The two halves of a drone's nose are held together through an electronics tray, and four pillars do it.

Count from the tray's upper face. The upper cover's boss lies 160 mm above it, 9 mm across, with an M4 brass insert 8 mm deep. From below, an M4 screw with a nylon patch against loosening comes up through the lower shell and the tray, and stands 9 mm above the tray's face. Pulling that screw tight closes the nose on its gasket.

The pillar is first fixed to the cover, by hand or spanner, and must stay there when the screw is undone. Nose and avionics weigh about 2.3 kg; allow 3 g, so each pillar sees less than 20 N besides the screw's pull. 2000 a year.

The load is tiny, so length and threads decide the part. I take 8 mm hexagon bar in 6061: a spanner fits anywhere along it, and the bar needs no turning over its 160 mm length. Across its flats it also sits within the 9 mm boss.

One end is turned to an M4 stud 7.5 mm long, which stops just short of the bottom of the 8 mm insert. A relief 3 mm across and 1.5 mm long at its root lets the thread run out, so the shoulder seats flat on the boss. The other end is tapped M4, 12 mm deep, which leaves 3 mm beyond the tip of the screw.

Undoing the screw turns the pillar the way that unscrews the stud too, and the screw's patch would drag a dry stud round. So the stud is set in the insert with epoxy, its shoulder tight on the boss, and left to cure before the nose is closed. At a cautious 10 N/mm², epoxy on 5.5 mm of full thread, 3.5 mm across at the pitch line, holds about 1.06 N m. An M4 patch drags with 0.9 N m at most, and the tight shoulder helps.

A separate stud would save the turning but add a piece that could come out with the screw.

The part in FreeCAD (millimetres):

```python
"""Nose pillar."""

import math

import FreeCAD as App
import Part
from FreeCAD import Vector

PILLAR_L = 160
PILLAR_AF = 8
PILLAR_STUD = 7.5  # set with epoxy in the cover's insert
PILLAR_TAP = 12

PILLAR_RELIEF = (3, 1.5)

corner_r = PILLAR_AF / 2 / math.cos(math.radians(30))
corners = [
    Vector(corner_r * math.cos(math.radians(60 * i)), corner_r * math.sin(math.radians(60 * i)), 0)
    for i in range(6)
]
pillar = Part.Face(Part.makePolygon(corners + corners[:1])).extrude(Vector(0, 0, PILLAR_L))

relief = Part.makeCylinder(PILLAR_RELIEF[0] / 2, PILLAR_RELIEF[1], Vector(0, 0, PILLAR_L))
stud = Part.makeCylinder(2, PILLAR_STUD - 0.5 - PILLAR_RELIEF[1], Vector(0, 0, PILLAR_L + PILLAR_RELIEF[1]))
tip = Part.makeCone(2, 1.5, 0.5, Vector(0, 0, PILLAR_L + PILLAR_STUD - 0.5))
pillar = pillar.multiFuse([relief, stud, tip]).removeSplitter()

pillar = pillar.cut(Part.makeCylinder(4 / 2, PILLAR_TAP))

result = pillar
Part.show(result)
```
